Design the front bumper plate of a 100 kg robot. It carries rubber safety edges and a plastic nose.

Datum: middle of the plate's top, at the wall; x forward, z up.
- Wall: M6 threads at y = -78, 0, 78, z = -40; a 25 mm grommet at y = 42, z = -30.
- Nose outline on the plate: (125, ±128), (85, ±238), (58, ±238). Its M4 screws come from below at (108, 0) and (79, ±205).
- Safety edges, 21 mm high, centred at z = -14: two of 122 mm in front, and one of 112 mm on each slanted side, with a tail screwed on round the tip (M4, at x = 70, z = -14). Their leads pass behind, at z = -17: in front at y = ±14, 42 and ±108, and 22 mm from the inner end of each slanted side.
- Loudspeaker foot: M4 screws from above at (30, ±40). Leads rise at (60, 72).
- Tyres reach x = 48, from y = 175 outward.
- The wheels can push with 690 N.
- Outdoors; 200 a year.

One folded sheet can give the nose its floor, the edges their backing and the wall its flange. I cut it from 4 mm 5052 and bend every flange downward.

The lips for the safety edges are 24 mm deep, 16 of it flat. If the full 690 N lands on one slanted lip, 103 mm long and 12 mm below the plate's middle, it bends with 690 × 12 / 275 = 30 MPa. The rear flange hangs 52 mm down to reach the three wall screws and is 200 mm wide.

Behind the wings the plate is cut back to x = 58, which keeps 10 mm from the tyres. The lips end short of each corner, so they fold without touching.

Pressed-in M4 nuts take the loudspeaker and the tips of the edges. The tips' 5.4 mm holes start only 3.3 mm from the bend, where 4 mm sheet wants about 8, so folding would pull them oval and the nuts could work loose. I therefore have these two cut at 3 mm in the flat sheet, and drilled to 5.4 mm after bending; the model shows them finished. The nose's screws have plain holes. A 26 mm hole clears the wall's grommet, and small 5.5 mm holes lead the edges' wires through the lips.

CAD program (CadQuery, mm):

```python
"""Front carrier. Bumper plate, its top at z = 0, with flanges for the safety edges and one that bolts to the end wall."""

from math import atan2, cos, hypot, sin, tan, pi
import cadquery as cq

LEAD_IN_AT = (42, 48)
CARRIER_Z, CARRIER_T, CARRIER_DROP, CARRIER_HANG = 78, 4, 24, 52
NOSE_L, NOSE_FRONT_W, NOSE_W, NOSE_TIP, NOSE_WING = 125, 256, 476, 85, 58
CLEAR = {3: 3.4, 4: 4.5, 5: 5.5, 6: 6.6, 8: 9}
CLINCH = {3: (4.2, 6.3, 1.5), 4: (5.4, 7.9, 2), 5: (6.4, 8.7, 2), 6: (8.7, 11, 4)}  # shank, body, height
SIGNS = (-1, 1)
NOSE_LEAD_AT = (60, 72)

WING_L = hypot(NOSE_L - NOSE_TIP, (NOSE_W - NOSE_FRONT_W) / 2)
SLANT = atan2(NOSE_L - NOSE_TIP, (NOSE_W - NOSE_FRONT_W) / 2)
bend = 2 * CARRIER_T


def facing(origin, z):
    """An upright plane whose normal points the given way, with y up."""
    return cq.Plane(origin=origin, xDir=(-z[1], z[0], 0), normal=z)


def on_wing(s, along):
    """On the slanted front of a bumper wing, counted from its inner end."""
    origin = (NOSE_L - along * sin(SLANT), s * (NOSE_FRONT_W / 2 + along * cos(SLANT)), 0)
    return facing(origin, (cos(SLANT), s * sin(SLANT), 0))


def both_sides(half):
    """An outline from its half at +y."""
    return [*half, *((x, -y) for x, y in half[::-1])]


def flange(place, length, drop):
    """A bent flange with its outer face on the given plane."""
    across = cq.Plane(origin=place.origin, xDir=place.zDir, normal=place.zDir.cross(cq.Vector(0, 0, 1)))
    return (
        cq.Workplane(across)
        .moveTo(-bend - 2, 0)
        .lineTo(-bend, 0)
        .tangentArcPoint((0, -bend), relative=False)
        .lineTo(0, -drop)
        .lineTo(-CARRIER_T, -drop)
        .lineTo(-CARRIER_T, -bend)
        .tangentArcPoint((-bend, -CARRIER_T), relative=False)
        .lineTo(-bend - 2, -CARRIER_T)
        .close()
        .extrude(length / 2, both=True)
    )


def drill(place, points, d):
    """Cutters for holes through the sheet, down from the given plane."""
    return cq.Workplane(place).pushPoints(points).circle(d / 2).extrude(-CARRIER_T)


front = facing((NOSE_L, 0, 0), (1, 0, 0))
wall_inside = facing((CARRIER_T, 0, 0), (1, 0, 0))
top = cq.Plane.XY()

plan = both_sides([
    (NOSE_L - bend, NOSE_FRONT_W / 2 - bend * tan(SLANT / 2)),
    (NOSE_TIP - bend * tan(pi / 4 - SLANT / 2), NOSE_W / 2 - bend),
    (NOSE_WING, NOSE_W / 2 - bend),
    (NOSE_WING, 170),
    (36, 156),
    (bend, 116),
])
carrier = cq.Workplane("XY").polyline(plan).close().extrude(-CARRIER_T)

lips = [(front, NOSE_FRONT_W - 12, CARRIER_DROP), (facing((0, 0, 0), (-1, 0, 0)), 200, CARRIER_HANG)]
lips += [(on_wing(s, WING_L / 2), WING_L - 14, CARRIER_DROP) for s in SIGNS]
lips += [(facing((NOSE_WING + 11, s * NOSE_W / 2, 0), (0, s, 0)), 22, CARRIER_DROP) for s in SIGNS]
for place, length, drop in lips:
    carrier = carrier.union(flange(place, length, drop))

# End wall flange: screws and lead
carrier = carrier.cut(drill(wall_inside, [(y, 12 - CARRIER_HANG) for y in (-78, 0, 78)], CLEAR[6]))
carrier = carrier.cut(drill(wall_inside, [(LEAD_IN_AT[0], LEAD_IN_AT[1] - CARRIER_Z)], 26))

# Safety edge flanges
carrier = carrier.cut(drill(front, [(y, -17) for y in (-108, -14, 14, LEAD_IN_AT[0], 108)], 5.5))
for s in SIGNS:
    carrier = carrier.cut(drill(on_wing(s, 22), [(0, -17)], 5.5))
    # close to the bend: cut at 3 in the flat sheet, and drilled to this size after bending
    tip = facing((NOSE_WING + 12, s * NOSE_W / 2, 0), (0, s, 0))
    carrier = carrier.cut(drill(tip, [(0, -14)], CLINCH[4][0]))

# Plate: nose blocks, speaker and lead
nose_holes = [place.toWorldCoords((0, 0, -17)).toTuple()[:2] for place in (front, on_wing(-1, 88), on_wing(1, 88))]
carrier = carrier.cut(drill(top, nose_holes, CLEAR[4]))
carrier = carrier.cut(drill(top, [(30, -40), (30, 40)], CLINCH[4][0]))
carrier = carrier.cut(drill(top, [NOSE_LEAD_AT], 20))

result = carrier
```
